A thin stainless bellows separates room air inside it from vacuum outside. One of these flanges at each end joins it to a flat aluminium face. Sizes in mm, from the bellows' axis and the sealed face:
- Bellows cuff: 102 outside, 4 long, five plies of 0.075, 316L; leak-tight joint.
- O-ring 86 x 2 against the face.
- Six M3 screws at radius 36, every 60 degrees.
- At assembly one flange passes over a carrier of 77.8 diameter, which has six flutes of 14 diameter centred on the same screw places.
- One flange sits in a recess of 103.8 diameter.
- The other orbits at radius 2, 3,200 times a minute; a fixed part stands 7.5 from its face, and the screw heads must clear it.
- Need: 10,000 a year, two per pump.

The joint to the cuff must be welded to stay tight, so the flange is 304L, which welds readily to 316L. A laser-cut blank gives the outline; the seal face and the weld lip are turned.

The lip is 0.45 mm thick, close to the cuff's 5 × 0.075 = 0.375 mm, so a laser can weld through it into the cuff. Its 102.1 mm seat centres the cuff.

The ring is 103 mm outside and 82 mm inside, which passes the carrier. The screws lie further in, so six lugs 8 mm wide reach in to them and pass through the flutes with at least 2.6 mm on each side. At 3.5 mm thick, with 3 mm screw heads, 1 mm stays free in front of the fixed part. The groove is 1.5 mm deep, squeezes the O-ring by 25% and leaves 2 mm of metal under it.

The model, in build123d:

```python
"""Bellows flange."""

import math
from build123d import *

ORIGIN = [(0, 0)]
CLEARANCE = {3: 3.4, 4: 4.5, 5: 5.5}


def polar(radius, angle):
    return radius * math.cos(math.radians(angle)), radius * math.sin(math.radians(angle))


def circle_of(radius, count, start):
    return [polar(radius, start + 360 * k / count) for k in range(count)]


FLANGE_D = 103
FLANGE_BORE = 82
FLANGE_T = 3.5
FLANGE_GLAND = 87
FLANGE_LUG = 8
SCREW_R = 36
FLANGE_SCREWS = circle_of(SCREW_R, 6, 0)
CUFF_L = 4
CUFF_SEAT = 102.1
GLAND_W = 2.6
GLAND_DEEP = 1.5


def rounds(places, d, start, end, on=Plane.XY, mode=Mode.SUBTRACT):
    """Cuts (or adds) cylinders between two levels of a plane."""
    with Locations(on.offset((start + end) / 2)), Locations(*places):
        Cylinder(d / 2, abs(end - start), mode=mode)


def turned(outline, mode=Mode.ADD):
    with BuildSketch(Plane.XZ) as half:
        Polygon(*[(d / 2, z) for d, z in outline], align=None)
    revolve(half.sketch, Axis.Z, mode=mode)


def tube(d, bore, length):
    with BuildPart() as ring:
        turned([(bore, 0), (d, 0), (d, length), (bore, length)])
    return ring.part


def flange_outline(d):
    with BuildSketch() as plan:
        Circle(d / 2)
        Circle(FLANGE_BORE / 2, mode=Mode.SUBTRACT)
        with PolarLocations(SCREW_R + 4, len(FLANGE_SCREWS)):
            SlotCenterToCenter(8, FLANGE_LUG)
        fillet([v for v in plan.vertices() if abs(math.hypot(v.X, v.Y) - FLANGE_BORE / 2) < 0.01], 1.5)
    return plan.sketch


with BuildPart() as flange:
    extrude(flange_outline(FLANGE_D), FLANGE_T + CUFF_L, dir=(0, 0, 1))
    rounds(ORIGIN, CUFF_SEAT, FLANGE_T, FLANGE_T + CUFF_L)  # leaves a thin lip, which centres the cuff and laps it for the weld
    add(tube(FLANGE_GLAND + 2 * GLAND_W, FLANGE_GLAND, GLAND_DEEP), mode=Mode.SUBTRACT)
    rounds(FLANGE_SCREWS, CLEARANCE[3], 0, FLANGE_T)

result = flange.part
```
